Two parallel rails carry a camera gimbal under a quadcopter, ahead of its nose. Design one; both are equal, 20,000 a year in all.

Three cross bars clamp each rail in bores of 7.938, each 8 long. From the rear end their middles lie at 4, 70 and 142.5. The first two bars are fixed to the aircraft. The third hangs free and carries up to 250 g of gimbal, shared by both rails. A hard landing multiplies that by 9. A soft cap closes the front end and will be made to suit your part.

Mass counts, since it flies. The gimbal must not sway, and the rail is in plain sight outdoors.

The clamps fix the outside at 7.938, a standard 5/16 inch tube, so wall, length and material remain open.

In a landing the free bar takes 0.25 x 9 x 9.81 = 22 N, half on each rail, 72.5 from the nearest support. That is 800 N mm. With a wall of 0.7 the section modulus is 26.5 mm³, so stress is 30 MPa, far below what 6061-T6 bears. In level flight the rail bends by about 0.04 at the free bar. A solid rod would weigh three times as much for stiffness that nobody needs; the tube weighs 6 g.

The length is 147, flush with the rear bar and 0.5 past the front one. The rail has no holes, because the clamps grip it anywhere. It is sawn from drawn tube and anodised black.

The part in OpenSCAD (millimetres):

```openscad
// Rail.

$fn = 96;

rail_d = 7.938;
rail_wall = 0.7;
rail_y = [-99, 48];
eps = 0.01;

module sleeve(bore, d, z0, z1) {
    difference() {
        translate([0, 0, z0])
            cylinder(d = d, h = z1 - z0);
        translate([0, 0, z0 - eps])
            cylinder(d = bore, h = z1 - z0 + 2 * eps);
    }
}

sleeve(rail_d - 2 * rail_wall, rail_d, 0, rail_y[1] - rail_y[0]);
```
